A robot's floor cabinet holds electrics in front and a moving lift behind. This part keeps dust, grease and loose cables from passing between them.

Datum: deck top z = 0, midline x = 0, the part's front face y = 0, with y toward the lift.

- Stands on the steel deck and stays there when the cabinet is taken off.
- Cabinet posts slide past from the front, their inner faces at x = ±218.5.
- The cabinet's roof has its underside at z = 748.5, and a 1 mm seam across it at y = 9.
- Two cable entry plates snap into openings of 64 by 50 mm at x = ±165, z = 46. Their grooves take 1.5 mm.
- The lift's column begins at y = 121.5; cables run before it from y = 85.
- No load but cable pull and a fitter's hand.
- 400 needed a year.

A light screen with two cut-outs is a job for sheet steel, laser cut and folded. The entry plates' grooves settle the thickness at 1.5 mm.

A flat sheet of 435 by 748 mm would drum and bend under a hand, so both sides and the top are folded back 22 mm toward the lift. The top flange also lies under the roof's seam and backs it, since the seam is at 9 mm and the flange reaches 22.

The width leaves 1 mm to the post on each side, enough for the cabinet to slide on and off. The top stays 0.5 mm under the roof for the same reason. The side flanges stop 3.5 mm below the top so that the folds don't collide at the corners.

The foot has no flange. Its edge is welded to the deck, at the side flanges from the inside only: the posts pass 1 mm above the deck, and a bead outside would stop them. The part is powder coated with the base. The openings have 4 mm corners.

The model, in FreeCAD:

```python
"""Partition. Its side flanges lie between the two posts, its top flange under the seam of the top.
Drawn where it stands in the whole machine: the deck's top is z = 370, the part's front face y = -234."""

import math

import FreeCAD as App
import Part
from FreeCAD import Vector

BEAM_Z = 105
BEAM = 120
RUNNER_H = 140
DECK_T = 5
RUNNER_Z = BEAM_Z + BEAM
DECK_Z = RUNNER_Z + RUNNER_H + DECK_T
CABINET_W = 480
CABINET_H = 750
SHEET = 1.5
FOLD_R = 1.5
SEAM_GAP = 1
TOP_Z = DECK_Z + CABINET_H
INLET_ROW = 46
SEAM_POST = (20, 40, 2)
PARTITION_Y, PARTITION_LIP = -234, 22  # between the electrics and the lift's well
ENTRY = (64, 50)
ENTRY_X = 165
ENTRY_Z = DECK_Z + INLET_ROW
WALL_X = CABINET_W / 2


def rounded(points, r):
    """Edges of a line of corners, each corner rounded to the radius r."""
    edges, start = [], points[0]
    for before, p, after in zip(points, points[1:], points[2:]):
        a, b = (p - before).normalize(), (after - p).normalize()
        half = a.getAngle(b) / 2
        setback = r * math.tan(half)
        arc_start, arc_end = p - a * setback, p + b * setback
        middle = p + (b - a).normalize() * (r / math.cos(half) - r)
        edges.append(Part.LineSegment(start, arc_start).toShape())
        edges.append(Part.Arc(arc_start, middle, arc_end).toShape())
        start = arc_end
    edges.append(Part.LineSegment(start, points[-1]).toShape())
    return edges


def folded(normal, points, t, r):
    """Section of a sheet t thick to the left of a line of corners, each bent to the inner radius r."""
    ways = [(b - a).normalize() for a, b in zip(points, points[1:])]
    lefts = [normal.cross(way) for way in ways]
    shifts = [lefts[0], *[(a + b) * (1 / (1 + a.dot(b))) for a, b in zip(lefts, lefts[1:])], lefts[-1]]
    inner = [p + shift * t for p, shift in zip(points, shifts)]
    edges = rounded(points, r + t)
    edges.append(Part.LineSegment(points[-1], inner[-1]).toShape())
    edges += rounded(inner[::-1], r)
    edges.append(Part.LineSegment(inner[0], points[0]).toShape())
    return Part.Face(Part.Wire(edges))


ENTRY_PLACES = [Vector(side * ENTRY_X, PARTITION_Y, ENTRY_Z) for side in (-1, 1)]

x, top, lip, bend = WALL_X - SHEET - SEAM_POST[0] - SEAM_GAP, TOP_Z - SHEET - 0.5, PARTITION_Y + PARTITION_LIP, SHEET + FOLD_R + 0.5

side_line = [Vector(px, py, DECK_Z) for px, py in [(-x, lip), (-x, PARTITION_Y), (x, PARTITION_Y), (x, lip)]]
sides = folded(Vector(0, 0, 1), side_line, SHEET, FOLD_R).extrude(Vector(0, 0, top - bend - DECK_Z))

top_line = [Vector(bend - x, py, pz) for py, pz in [(lip, top), (PARTITION_Y, top), (PARTITION_Y, DECK_Z)]]
top_flange = folded(Vector(1, 0, 0), top_line, SHEET, FOLD_R).extrude(Vector(2 * (x - bend), 0, 0))

partition = sides.fuse(top_flange).removeSplitter()

for place in ENTRY_PLACES:
    entry = Part.makeBox(ENTRY[0], 3 * SHEET, ENTRY[1], place - Vector(ENTRY[0] / 2, SHEET, ENTRY[1] / 2))
    entry = entry.makeFillet(4, [e for e in entry.Edges if e.BoundBox.YLength > SHEET])
    partition = partition.cut(entry)

result = partition
Part.show(result)
```
